Please design the shaft that a breaker's trip latch swings on. x counts from the middle of the drive.

Two side plates have their inner faces at x -44 and 44. Each holds a drawn-cup needle bearing for a 12 mm shaft, 10 wide, flush with that face. The bearings have no inner rings. The latch is 10 thick, has a 16 mm bore, and must sit fast on the shaft from x -29 to -19.

The closed breaker pulls on the latch with 1,500 N, square to the shaft. A coil of only 80 N has to swing it free after months at rest, so friction decides whether the breaker trips. The shaft may float a few tenths endways.

One per drive, 200 drives a year.

The needles run straight on the shaft, so its journals must be hard and ground. I turn it from 16MnCr5 with stock, case-harden it and grind the journals to 11.97 mm and the latch's seat to 16.03 mm, a press fit.

The latch is pushed on from the left against an 18 mm shoulder at x -19, which sets its place. Shoulders at ±43.8 leave 0.2 mm of play to each side plate.

Beside each ground seat there is a groove 2 mm wide, where the wheel runs out. Its corners are rounded to 0.5 mm, so that no crack starts there in the quench.

The groove under the latch's right end is the weakest place. It is 15 mm across, and the moment there is 383 N × 69 mm = 26 N m, which gives 80 MPa.

CAD program (build123d, mm):

```python
"""Trip shaft."""

from functools import cache
from build123d import *

CUT = Mode.SUBTRACT
SLIP_FIT = 0.03
LOOSE_FIT = 0.1
PRESS_FIT = 0.03
END_PLAY = 0.2
CHEEK_X = 44
SHOULDER_X = CHEEK_X - END_PLAY
LINK_IN = 19
PART_T = 10
TRIP_JOURNAL = 12
TRIP_SEAT = 16
NEEDLE_W = 10
HARD_R, WHEEL_RELIEF = 0.5, 2  # inside corners of hardened pieces


def outline(*corners):
    """A polygon of (u, v), or (u, v, radius) where the corner is round."""
    with BuildSketch() as sketch:
        with BuildLine():
            Polyline(*[c[:2] for c in corners], close=True)
        make_face()
        for u, v, radius in (c for c in corners if any(c[2:])):
            fillet(sketch.vertices().sort_by_distance((u, v, 0))[0], radius)
    return sketch.sketch


def turned(*corners, mode=Mode.ADD):
    """A profile of (diameter, z) or (diameter, z, corner radius), revolved about z."""
    revolve(Plane.XZ * outline(*[(c[0] / 2, *c[1:]) for c in corners]), Axis.Z, mode=mode)


def steps(z0, *lengths, edge=0.5):
    """A stepped shaft from z0: (diameter, the z where it ends) for each step, with chamfered ends."""
    corners, z = [], z0
    for d, end in lengths:
        corners, z = corners + [(d, z), (d, end)], end
    first, last = lengths[0][0], lengths[-1][0]
    turned((0, z0), (first - 2 * edge, z0), (first, z0 + edge), *corners[1:-1], (last, z - edge), (last - 2 * edge, z), (0, z))


def neck(d, z0, z1, corner=0):
    """A groove turned down to d."""
    turned((d, z0, corner), (3 * d, z0), (3 * d, z1), (d, z1, corner), mode=CUT)


def wheel_relief(d, shoulder, way):
    """Where the grinding wheel runs out; it is rounded, so that no crack starts there in the quench."""
    neck(d - 2 * HARD_R, shoulder, shoulder + way * WHEEL_RELIEF, HARD_R)


TRIP_SEATS = [(TRIP_JOURNAL - SLIP_FIT, -CHEEK_X - NEEDLE_W, -SHOULDER_X - WHEEL_RELIEF), (TRIP_SEAT + PRESS_FIT, -LINK_IN - PART_T, -LINK_IN - WHEEL_RELIEF),
              (TRIP_JOURNAL - SLIP_FIT, SHOULDER_X + WHEEL_RELIEF, CHEEK_X + NEEDLE_W)]  # ground: diameter, from, to


@cache
def make_trip_shaft():
    """It turns on needles, so that the coil frees the latch under the 1500 N of the closed breaker.
    It is drawn along z, which is the drive's x, with z = 0 in the middle of the drive."""
    (journal, start, _), (seat, near, _), (_, _, end) = TRIP_SEATS
    with BuildPart() as shaft:
        steps(start, (journal, -SHOULDER_X), (TRIP_SEAT - 2 * LOOSE_FIT, near), (seat, -LINK_IN), (18, SHOULDER_X), (journal, end))
        for d, shoulder, way in ((TRIP_JOURNAL, -SHOULDER_X, -1), (TRIP_SEAT, -LINK_IN, -1), (TRIP_JOURNAL, SHOULDER_X, 1)):
            wheel_relief(d, shoulder, way)
    return shaft.part


result = make_trip_shaft()
```
